At each end of a two-pole generator rotor, one piece must insulate the steel pole and shaft from two field coils fed from 150 V and hold their end turns in at 3600 rpm. It sits on an end plate whose waist is 76 mm wide and whose two pole shoes start 38 mm from the axis and reach radius 70.75; the shaft is 40 mm across at one end and 44 at the other, there for only 40 mm from the plate, and 0.5 mm insulating sheets on the waist's sides run 4 mm past the plate and must lap the piece. Each coil has 480 turns of 0.95 mm wire, wound in place, whose end turns (0.27 kg at about 36 mm) pull outward with 0.27 x 0.036 x 377² = 1.4 kN; the coils reach about 170 °C, nothing may pass radius 71, and 40,000 pieces are needed a year.

Insulation, winding guide and restraint come in one moulding of PA6-GF30, drawn along the shaft.

- **Nose:** 10 high and 75.8 wide, so the side sheets slide over it. Its edges are rounded by 6 for the wire, and it is hollow with walls of about 3.
- **Sleeve:** 50 across with a wall of 2.5, it keeps the turns off the shaft. Its bore clears 44, so one piece serves both ends.
- **Cheeks:** they stand 47 from the axis and reach 26 past the nose. That gives 26 x 22 = 572 mm² for 340 mm² of copper.
- **Ribs:** a plain cheek, 88 wide and 3.4 thick, would see 1400 x 13 x 6 / (88 x 3.4²) = 107 MPa, too much for hot nylon. Five tapered ribs on each cheek's back carry the bending to the flange.
- **Flange:** it follows the pole's outline at radius 70, inside the limit.

PA6 melts at about 220 °C, but long service at 170 °C needs a heat-stabilised grade and an ageing test.

The model, in FreeCAD:

```python
"""Coil former. Insulates the pole's end and the shaft from the field coils; its ribbed cheeks hold the end turns in. x = 0 lies on the end plate."""

import FreeCAD as App
import Part
from FreeCAD import Vector
from math import hypot, radians, sqrt, tan

ROOT_R = 0.8
DRAFT = 1
STATOR_BORE = 144
AIR_GAP = 1
ROTOR_R = STATOR_BORE / 2 - AIR_GAP
POLE_W = 76
SHOE_Z = 38
POLE_LINER = 0.5
COIL_BUILD = 15
COIL_END = 26
FORMER_L = 10
FORMER_R = 6
FORMER_WALL = 3
FORMER_SLEEVE = 50
CHEEK_Z = 47
CHEEK_W = 88
CHEEK_RIBS = (-32, -16, 0, 16, 32)
FORMER_ROOT = FORMER_WALL / 2  # where cheeks and sleeve meet the former's nose
CORE_SHOULDER = 44
COIL_SIDE = POLE_W / 2 + POLE_LINER + COIL_BUILD
O = Vector(0, 0, 0)
X = Vector(1, 0, 0)
SIDES = (-1, 1)


def rect(x, y0, y1, z0, z1, r):
    """A rectangular wire across X, its corners rounded by r."""
    h = r * (1 - sqrt(0.5))
    p = [Vector(x, y, z) for y, z in (
        (y0 + r, z0), (y1 - r, z0), (y1 - h, z0 + h),
        (y1, z0 + r), (y1, z1 - r), (y1 - h, z1 - h),
        (y1 - r, z1), (y0 + r, z1), (y0 + h, z1 - h),
        (y0, z1 - r), (y0, z0 + r), (y0 + h, z0 + h))]
    edges = []
    for i in (0, 3, 6, 9):
        edges.append(Part.LineSegment(p[i], p[i + 1]).toShape())
        edges.append(Part.Arc(p[i + 1], p[i + 2], p[(i + 3) % 12]).toShape())
    return Part.Wire(edges)


def rounded_block(start, end, y0, y1, z0, z1, r, taper):
    """A block along X with rounded corners, drawn in by the taper towards its end."""
    d = (end - start) * tan(radians(taper))
    return Part.makeLoft([rect(start, y0, y1, z0, z1, r), rect(end, y0 + d, y1 - d, z0 + d, z1 - d, r - d)], True, True)


def wedge(start, end, first, last):
    """A sharp-edged block along X between two rectangles (y0, y1, z0, z1)."""
    y0, y1, z0, z1 = first
    v0, v1, w0, w1 = last
    block = Part.makeWedge(z0, start, y0, v0, w0, z1, end, y1, v1, w1)
    return block.rotated(O, Vector(1, 1, 1), 240)  # its y along X, its z along Y


def cone(d, start, end, taper):
    """A round boss along X, d across at its start."""
    length = abs(end - start)
    way = X if end > start else X * -1
    return Part.makeCone(d / 2, d / 2 - length * tan(radians(taper)), length, X * start, way)


def pole_plate(radius, r, thick):
    """The waist and both shoes, whose tips have the radius r."""
    plate = Part.makeCylinder(radius, thick, O, X).rotated(O, X, 90)  # the seam lies in a coil space
    for s in SIDES:
        y0, y1 = sorted((s * POLE_W / 2, s * 2 * radius))
        plate = plate.cut(Part.Face(rect(0, y0, y1, -SHOE_Z, SHOE_Z, 1)).extrude(X * thick))
    return plate.makeFillet(r, [e for e in plate.Edges if abs(e.CenterOfMass.y) > COIL_SIDE])


wall, tip, rim = FORMER_WALL, FORMER_L + COIL_END, ROTOR_R - 1
roof, draft = FORMER_L - wall, 0.6

# nose
y, z = (POLE_W - 0.2) / 2, CHEEK_Z + wall / 2
d = (FORMER_L - 1) * tan(radians(DRAFT))
nose = wedge(1, FORMER_L, (-y, y, -z, z), (d - y, y - d, d - z, z - d))
nose = nose.makeFillet(FORMER_R, [e for e in nose.Edges if e.CenterOfMass.x > FORMER_L - 0.1 and abs(e.CenterOfMass.y) > 1])

# hollow
y, z = POLE_W / 2 - wall, CHEEK_Z - wall / 2
hollow = rounded_block(0, roof, -y, y, -z, z, 2, DRAFT)
hollow = hollow.makeFillet(1.5, [e for e in hollow.Edges if e.CenterOfMass.x > roof - 0.1])
hollow = hollow.cut(cone(FORMER_SLEEVE + 0.6, roof, 0, DRAFT))

# cheek with its ribs
cheek = [rounded_block(wall, tip, -CHEEK_W / 2, CHEEK_W / 2, CHEEK_Z, CHEEK_Z + wall + 0.4, 1, draft)]
for y in CHEEK_RIBS:
    first, last = [(y - t / 2, y + t / 2, CHEEK_Z + 1, z) for t, z in ((2.6, sqrt(rim**2 - y**2) - 2), (1.8, CHEEK_Z + wall + 1.5))]
    cheek.append(wedge(wall, tip - 1, first, last))
cheek = cheek[0].multiFuse(cheek[1:]).removeSplitter()

# former
former = pole_plate(rim, 3, wall).fuse(nose).removeSplitter()
former = former.multiFuse([cheek, cheek.rotated(O, X, 180), cone(FORMER_SLEEVE, FORMER_L, tip, draft)]).removeSplitter()
former = former.cut(cone(CORE_SHOULDER + 1.2, 0, tip, draft)).cut(hollow).removeSplitter()

# the sleeve's roots outside and in the hollow, and the cheeks' roots on the nose
roots = []
for e in former.Edges:
    c = e.CenterOfMass
    if wall + 1 < c.x < FORMER_L + 1 and (hypot(c.y, c.z) < 0.1 or CHEEK_Z < abs(c.z) < CHEEK_Z + 1):
        roots.append(e)
former = former.makeFillet(FORMER_ROOT, roots)

# the ribs' roots on the cheeks
roots = []
for e in former.Edges:
    c = e.CenterOfMass
    if wall + 1 < c.x < tip - 0.5 and abs(c.y) < CHEEK_W / 2 - 4 and CHEEK_Z + wall < abs(c.z) < CHEEK_Z + wall + 0.4:
        roots.append(e)
former = former.makeFillet(ROOT_R, roots)

result = former
Part.show(result)
```
